The handle of a kitchen mill's crank must spin freely in the palm. It runs on a 7 mm chromed steel rod that sticks straight out from the crank arm.

Start measuring at a 2 mm cross pin near the bend: from its outer side, 44.4 mm of straight rod remain to the rod's end. The pin is 10 mm long, so it stands 1.5 mm proud on each side and is your inner stop. On the rod's end sit a washer, 9 mm across and 0.8 thick, and an M4 screw with a head 8 mm across and 3.1 high. They hold the grip on, and the hand must not feel them. A No. 2 screwdriver has to reach the screw.

An adult hand pushes with 30 N in normal work and 100 N in a jam, anywhere along the grip. Wet and floury hands are normal. We need 20,000 a year, with a polished look.

The rod fixes the bearing length. A 44 mm bore leaves 0.4 mm of end float between pin and washer, so the grip turns even with the screw fully tight. The bore is 7.2 mm, a standard drill, with 0.2 mm of play on the rod. Pin and washer both overlap its edge.

The grip is 55 mm long, which puts the last 11 mm beyond the bore. That part is a 12 mm recess: washer and screw head disappear in it, and the screwdriver fits. Up to the rounded end, the wall around it is still 5 mm thick.

For the palm the outside is 22 mm across, rounded by 4 mm at the outer end. Toward the arm it tapers to a 16 mm nose through a soft curve of 20 mm radius.

I make it from aluminium 6061 bar, turned and drilled, then polished. Plastic would be cheaper, but wouldn't give the polished metal look.

CAD program (CadQuery, mm):

```python
"""Grip."""

import cadquery as cq

GRIP_L = 55
GRIP_D = 22
GRIP_NOSE_D = 16
GRIP_NOSE = 14
GRIP_ROUND = 4
GRIP_BORE, GRIP_BORE_L, GRIP_RECESS = 7.2, 44, 12


def grip_section():
    nose = cq.Vector(GRIP_NOSE_D / 2, 0, 0)
    shoulder = cq.Vector(GRIP_D / 2, 0, GRIP_NOSE)
    end = cq.Vector(GRIP_D / 2, 0, GRIP_L)
    section = cq.Wire.makePolygon(
        [cq.Vector(0, 0, 0), nose, shoulder, end, cq.Vector(0, 0, GRIP_L)], close=True
    )
    for corner, r in ((nose, 1.5), (shoulder, 20), (end, GRIP_ROUND)):
        vertex = min(section.Vertices(), key=lambda v: (v.Center() - corner).Length)
        section = section.fillet2D(r, [vertex])
    return section


grip = (
    cq.Workplane("XZ")
    .add(grip_section())
    .toPending()
    .revolve(360, (0, 0, 0), (0, 1, 0))
    .faces(">Z")
    .workplane(origin=(0, 0, GRIP_L))
    .cboreHole(GRIP_BORE, GRIP_RECESS, GRIP_L - GRIP_BORE_L)
)

result = grip
```
